- Keeps a drone motor's rotor from dropping out of its bearings when it is not lifting.
- Datum: the top face of the upper bearing's inner ring, which has a 12 mm bore and is 14.9 mm across. A shield and a fixed outer ring surround it. Below, it stands on a spacer, the lower bearing's inner ring and a shoulder of the rotor, which take the pull of a screw past the balls.
- The shaft ends 1.5 mm below that face, with an M4 thread on its axis.
- A fixed electronic unit lies 5.5 mm above the face. The retainer and whatever holds it spin beneath it.
- Load: a rotor of about 0.3 kg, so 9 N in a 3 g landing, plus 20 N of bearing preload.
- Speed up to 3,200 rpm.
- 240 a year.

It has to press on the spinning ring and touch nothing else. The flange is therefore 14.5 mm across, just inside the ring's 14.9 mm, and clear of the shield.

Below it, an 11.8 mm spigot centres the piece in the ring's bore. The spigot is 1.2 mm long and ends 0.3 mm above the shaft, so the screw's pull goes into the bearing ring and not into the shaft's end.

The flange is 2 mm thick. With a 2.2 mm button head on top, 1.3 mm stays free under the electronic unit. The load of about 30 N is small beside the pull of the M4 screw, which sets the section: at 0.8 N m it is about 0.8 / (0.2 x 0.004) = 1,000 N. It acts at a radius of about 3 mm under the head and 6.7 mm on the ring, and so dishes the piece with 1,000 x 3.7 / 2π = 590 N mm. Flange and spigot together are 3.2 mm thick out to a radius of 5.9 mm, which gives 6 x 590 / (3.2² x 2.25 x ln(5.9 / 2.25)) = 160 MPa at the bore's edge, against a yield of 240 MPa for 6061-T6. Tighten the screw to 0.8 N m and no more. Turned from 6061 bar with a 4.5 mm bore and parted off, it needs no second machine.

CAD program (OpenSCAD, mm):

```openscad
// Shaft retainer.

$fn = 96;

clear_4 = 4.5;  // clearance hole
lead = 0.4;
shaft_d = 12;
shoulder_d = 14.5;
retainer_t = 2;
spigot_h = 1.2;

spigot_r = shaft_d / 2 - 0.1;

retainer_outside = [
    [spigot_r - lead, -spigot_h],
    [spigot_r, -spigot_h + lead],
    [spigot_r, 0],
    [shoulder_d / 2, 0],
    [shoulder_d / 2, retainer_t]
];

rotate_extrude()
    polygon(concat(
        [[clear_4 / 2, -spigot_h]],
        retainer_outside,
        [[clear_4 / 2, retainer_t]]
    ));
```
